- Brings the light of status lamps to the outside of a black bezel, as two even bars that people can read across an aisle.
- Datum: the vehicle's centre and the floor; x forward, y across, z up, in mm.
- Bezel: 3 thick, outer face on a radius of 481.4 at z 120, leaning back 2°.
- Its two windows are L-shaped and mirrored about y 0. Each runs from y 7 to 33 at z 110 to 113.5, then up to z 135 between y 29.5 and 33, with 0.15 of extra room all round.
- Lamps: a flat field behind, at x 472, y ±35, z 107 to 138.
- A hood on the bezel's back fills y ±23 from z 113.8 upward and must stay free.
- No load; dust and wiping. 20,000 a year.

Two loose bars would be awkward to place and bond, so both stand on one back plate. The plate is 2 mm thick and covers the lamp field, 70 × 31 mm. A gap 49 mm wide, open at the top, lets it pass round the hood.

Through clear plastic, single lamps would show as bright points. Diffusing polycarbonate spreads their light along the bars, and it stands wiping and knocks.

The bars fill the windows and end flush with the bezel's outer face, so no ledge gathers dust. They taper 0.7° outward, which releases them from the mould and leads them into the windows. The plate follows the bezel's curve and lies against its inside, which gives the adhesive a broad seat out of sight. About 2 to 5 mm of air remains between plate and lamps.

CAD program (FreeCAD, mm):

```python
"""Light guide. The two light bars, on a back plate that goes round the emitters' hood."""

import math
import FreeCAD as App
import Part
from FreeCAD import Vector


def slope(angle):
    return math.tan(math.radians(angle))


END_R = 485
BELLY_Z = 16
LEAN, BEVEL_Z = 2, 170
BEZEL_T = 3
LENS_Z = 157
LIGHT_BAR = [(7, 110, 0), (33, 110, 5), (33, 135, 0), (29.5, 135, 0), (29.5, 113.5, 1.5), (7, 113.5, 0)]
EMITTER_MOUTH = (43, 115, 137)
LAMP_FIELD = (-35, 35, 107, 138)


def contour(corners, x, inset=0):
    """Lines and arcs through anticlockwise corners (y, z, radius) at x, set in all round by inset."""
    points = [Vector(x, c[0], c[1]) for c in corners]
    bends = []
    for k, corner in enumerate(corners):
        before = (points[k] - points[k - 1]).normalize()
        after = (points[(k + 1) % len(points)] - points[k]).normalize()
        turn = math.atan2(before.cross(after).x, before.dot(after))
        inward = Vector(1, 0, 0).cross(before + after).normalize()
        at = points[k] + inward * (inset / math.cos(turn / 2))
        way = 1 if turn > 0 else -1
        radius = corner[2] - way * inset if corner[2] else 0
        run = radius * math.tan(abs(turn) / 2)
        middle = at + inward * (way * radius * (1 / math.cos(turn / 2) - 1))
        bends.append((at - before * run, middle, at + after * run, radius))
    edges = []
    for k, (start, middle, end, radius) in enumerate(bends):
        edges.append(Part.LineSegment(bends[k - 1][2], start).toShape())
        if radius:
            edges.append(Part.Arc(start, middle, end).toShape())
    return edges


def lofted(lower, upper):
    """A ruled loft through like contours, whose faces stay true planes and cones."""
    faces = [Part.Face(Part.Wire(lower)), Part.Face(Part.Wire(upper))]
    for a, b in zip(lower, upper):
        a0, a1 = a.valueAt(a.FirstParameter), a.valueAt(a.LastParameter)
        b0, b1 = b.valueAt(b.FirstParameter), b.valueAt(b.LastParameter)
        if isinstance(a.Curve, Part.Circle):
            angle = math.degrees(a.LastParameter - a.FirstParameter)
            faces.append(Part.makeLine(a0, b0).revolve(a.Curve.Center, a.Curve.Axis, angle))
        else:
            faces.append(Part.Face(Part.makePolygon([a0, a1, b1, b0, a0])))
    return Part.makeSolid(Part.makeShell(faces))


def lean(z):
    return (z - BELLY_Z) * slope(LEAN)


def skin(inset=0):
    """The leaning, arched end of the body, up to the bevel."""
    cone = Part.makeCone(END_R - inset - lean(0), END_R - inset - lean(BEVEL_Z), BEVEL_Z)
    # the seam goes to the far side
    return cone.rotated(Vector(0, 0, 0), Vector(0, 0, 1), 180)


def layer(region, outer, inner):
    """What lies in the region between two depths under the skin."""
    return region.common(skin(outer)).cut(skin(inner))


def end_pad(y0, y1, z0, z1, radius, start):
    """A rounded rectangle on the arched end, extruded outward."""
    box = Part.makeBox(END_R + 5 - start, y1 - y0, z1 - z0, Vector(start, y0, z0))
    return box.makeFillet(radius, [e for e in box.Edges if e.BoundBox.XLength > 1])


def light_windows(draft=0):
    start = 474
    window = lofted(contour(LIGHT_BAR, start), contour(LIGHT_BAR, END_R, (END_R - start) * slope(draft)))
    return [window.mirror(Vector(0, 0, 0), Vector(0, 1, 0)), window]


width, sill, _ = EMITTER_MOUTH
guide = layer(end_pad(*LAMP_FIELD, 3, 450), BEZEL_T, BEZEL_T + 2)
guide = guide.cut(end_pad(-width / 2 - 3, width / 2 + 3, sill - 1.5, LENS_Z, 1, 450))
guide = guide.fuse([layer(window, 0, BEZEL_T + 1) for window in light_windows(draft=0.7)])

result = guide.removeSplitter()
Part.show(result)
```
